- One of four handles by which people lift an electronics module off a robot, with gloves on.
- Eight a year; outdoors, in rain.
- Mounts on a vertical wall of 3 mm sheet, at two 9 mm holes 186 mm apart on a level line. The wall's inside can be reached.
- A lid skirt stands 6.5 mm out from the wall, from 72 to 102 mm above the holes.
- The handle must stay inside the tracks' outer edge, 61 mm out from the wall.
- Load: 400 N upward, which covers a quarter of 72 kg with a factor of two for a jerk.

A gloved hand needs depth behind the bar, and the track's edge limits how far out it may go. A 16 mm round bar with its middle 52 mm from the wall ends at 60 mm, and leaves 37 mm between grip and lid skirt.

The bar comes straight out of the wall, turns up for 85 mm and runs across. All four bends have the same 24 mm radius, so one tool makes them, and 138 mm of the grip stays straight.

The weakest section is at the feet, where each end is tapped M8 for a screw from inside the box. The 400 N acts 52 mm out and gives each leg 10.4 N m. With the 8 mm hole taken off, the section modulus is 377 mm³ and the stress 28 MPa. Aluminium 6061 carries that easily. It is bent while soft and finished to T6, then painted. The threads are 18 mm deep, so no screw shows outside.

The model, in FreeCAD:

```python
"""Box handle. The origin is on the wall's outer face, midway between the two holes.
z points out of the wall, so DOWN is into it; y points up the wall."""

import FreeCAD as App
import Part
from FreeCAD import Vector

DOWN = Vector(0, 0, -1)
PITCH = {2.5: 0.45, 3: 0.5, 4: 0.7, 5: 0.8, 6: 1, 8: 1.25, 10: 1.5}  # metric coarse
GRIP_D = 16
GRIP_R = 24
GRIP_SPAN = 186
GRIP_OUT = 52
GRIP_RISE = 85


def tapped(part, way, points, d, length):
    """Blind threads that begin at each point of a face that looks along way, with the tap drill's hole and point under them."""
    core, end = (d - PITCH[d]) / 2, length + 2.5 * PITCH[d]
    into = way * -1
    for point in points:
        thread = Part.makeCylinder(d / 2, length, point, into)
        drill = Part.makeCylinder(core, end, point, into)
        tip = Part.makeCone(core, 0, 0.6 * core, point + into * end, into)
        part = part.cut(thread.multiFuse([drill, tip]).removeSplitter())
    return part


def bent_rod(points, d, r):
    """A rod through the given corners, which are all square."""
    edges = []
    start = points[0]
    for before, corner, after in zip(points, points[1:], points[2:]):
        u = (before - corner).normalize()
        v = (after - corner).normalize()
        centre = corner + (u + v) * r
        middle = centre - (u + v).normalize() * r
        edges.append(Part.LineSegment(start, corner + u * r).toShape())
        edges.append(Part.Arc(corner + u * r, middle, corner + v * r).toShape())
        start = corner + v * r
    edges.append(Part.LineSegment(start, points[-1]).toShape())
    profile = Part.Wire(Part.makeCircle(d / 2, points[0], points[1] - points[0]))
    return Part.Wire(edges).makePipeShell([profile], True, False)


GRIP_PATH = [Vector(s * GRIP_SPAN / 2, y, z) for s, y, z in ((-1, 0, 0), (-1, 0, GRIP_OUT), (-1, GRIP_RISE, GRIP_OUT), (1, GRIP_RISE, GRIP_OUT), (1, 0, GRIP_OUT), (1, 0, 0))]
HANDLE_THREAD = 18
path = GRIP_PATH
d = GRIP_D
r = GRIP_R
thread = 8

rod = bent_rod(path, d, r)
bow = tapped(rod, DOWN, [path[0], path[-1]], thread, HANDLE_THREAD)

result = bow
Part.show(result)
```
